- Carries the rear of a standing desk converter's top on one scissor arm, rolling as the top rises.
- It runs in a straight slot 20.4 mm high in a 3 mm steel rail web. Travel is 190 mm.
- Datum: the web's inner face (z = 0, outward positive), so the web fills z = 0 to 3 mm.
- Axle: 15.95 mm in diameter, steel.
- Room along the axle: from a bush flange at z = −1.0 mm to a screw head at z = 5.3 mm.
- It must also stop the web from drifting outward over the axle.
- Radial load: up to 300 N, with monitors at a rear corner.
- A few slow moves a day, dry office, no servicing.
- 10,000 a year.

Slow rolling without servicing calls for a bearing that holds its own oil. I press and sinter the roller in steel and soak it in oil. The stepped round shape comes straight out of the die, which 10,000 a year justifies.

The tread is 20 mm in diameter, 0.4 mm less than the slot, so it touches one edge at a time and can roll. The bore is 16.05 mm, for 0.1 mm of running play. At 300 N the bore pressure is 300 / (16 × 6) = 3.1 MPa.

A flange 26 mm across and 1.5 mm thick runs outside the web and overlaps each slot edge by 2.8 mm. The whole roller is 6 mm long, which leaves 0.3 mm of end play. A 0.3 mm fillet eases the corner under the flange.

CAD program (FreeCAD, mm):

```python
"""Roller. The flange's outer face lies on z = 0 and +z points inward; the brief's z starts at the web's inner face and points outward."""

import FreeCAD as App
import Part
from FreeCAD import Vector

ROLLER_D, ROLLER_BORE, ROLLER_L, ROLLER_FLANGE_D, ROLLER_FLANGE_T = 20, 16.05, 6, 26, 1.5

flange = Part.makeCylinder(ROLLER_FLANGE_D / 2, ROLLER_FLANGE_T)
body = flange.fuse(Part.makeCylinder(ROLLER_D / 2, ROLLER_L)).removeSplitter()

# inside corner between the flange and the tread
corner = [
    e
    for e in body.Edges
    if isinstance(e.Curve, Part.Circle)
    and abs(e.Curve.Radius - ROLLER_D / 2) < 1e-6
    and abs(e.Curve.Center.z - ROLLER_FLANGE_T) < 1e-6
]
body = body.makeFillet(0.3, corner)

bore = Part.makeCylinder(ROLLER_BORE / 2, ROLLER_L + 2, Vector(0, 0, -1))
result = body.cut(bore)
Part.show(result)
```
